Three loose mower blades need a carrier that spins at 2,800 rpm in wet grass, with 0.25 N m at peak and 15 N of pull from each 2.4 g blade. Heights are measured up from the blade plane on the spindle axis: the hub's flat face, 32 mm across, looks down at 5 mm, with a 12 mm spigot 2 mm long and three M4 threads at 10.5 mm radius, at 60°, 180° and 300°. The blades pivot at 68 mm radius, at 0°, 120° and 240°, on M4 shoulder screws that seat at 1.1 mm in blind brass inserts (7 mm hexagon, 8.5 mm long, grooved), and a fixed shield leaves room up to 14 mm high and 93 mm in radius; plan on 50,000 a year.

At this speed the load is small but constant, and the disc must stay flat and light. I mould it in glass-filled polypropylene, only 2.5 mm thick, and get the stiffness from its shape: the web rises 5.5 mm into a ring between hub and blades, and a rim 5.8 mm tall at 76 mm radius stiffens the edge.

Threads for the blade screws can't be plastic, as blades are changed often. The brass inserts are moulded in: the hexagon takes the tightening torque, and plastic in the groove stops them from pulling out. Each sits in a 12.6 mm boss with a closed top, which ends at 11.6 mm, below the shield.

The middle has a 12.2 mm bore for the hub's spigot, which centres the disc, and three 4.3 mm screw holes.

CAD program (CadQuery, mm):

```python
"""Blade disc. It is moulded round its three inserts."""

import math
import cadquery as cq


def tan(degrees):
    return math.tan(math.radians(degrees))


CLEAR = 4.3
HUB_Z = 5
HUB_SCREW_R = 10.5
DISC_R, PIVOT_R, BLADES = 76, 68, 3
PIVOT_SHOULDER = 1.2
INSERT_FLATS, INSERT_LENGTH, INSERT_GROOVE = 7, 8.5, (5.6, 3, 5)  # the groove: its diameter, from and to


def revolved(points):
    """A round piece from its half section (r, z)."""
    return cq.Workplane("XZ").polyline(points).close().revolve(360, (0, 0), (0, 1))


HUB_SPIGOT = (6, 2)  # it centres the disc
DISC_LINE = [(HUB_SPIGOT[0] + 0.1, HUB_Z - 2.5), (20, HUB_Z - 2.5), (32, 8), (40, 8), (58, 2.2), (DISC_R, 2.2)]  # its underside
INSERT_Z = PIVOT_SHOULDER - 0.1


def make_blade_insert():
    """Its flats hold it against turning and its groove against pulling out; the screw's shoulder seats on its face."""
    d, start, end = INSERT_GROOVE
    groove = cq.Workplane("XY").workplane(offset=start).circle(INSERT_FLATS).circle(d / 2).extrude(end - start)
    return cq.Workplane("XY").polygon(6, INSERT_FLATS / math.cos(math.radians(30))).extrude(INSERT_LENGTH).cut(groove)


def at_pivots(piece):
    """The piece repeated at each blade's pivot."""
    return cq.Workplane("XY").polarArray(PIVOT_R, 0, 360, BLADES).eachpoint(lambda place: piece.val().moved(place))


# a boss round each insert, widest at z = 3, with draft both ways
boss_top = INSERT_Z + INSERT_LENGTH + 2
boss = revolved([
    (0, INSERT_Z),
    (12.6 / 2 - (3 - INSERT_Z) * tan(2), INSERT_Z),
    (12.6 / 2, 3),
    (12.6 / 2 - (boss_top - 3) * tan(1), boss_top),
    (0, boss_top),
])
room = make_blade_insert().translate((0, 0, INSERT_Z))
hub_screws = cq.Workplane("XY").polarArray(HUB_SCREW_R, 60, 360, BLADES).circle(CLEAR / 2).extrude(HUB_Z)

disc = (
    revolved(
        DISC_LINE
        + [(DISC_R - 0.08, 8), (DISC_R - 2.2, 8), (DISC_R - 2.4, 4.7)]
        + [(r, z + 2.5) for r, z in DISC_LINE[-2::-1]]
    )
    .union(at_pivots(boss))
    .cut(at_pivots(room))
    .cut(hub_screws)
)

result = disc
```
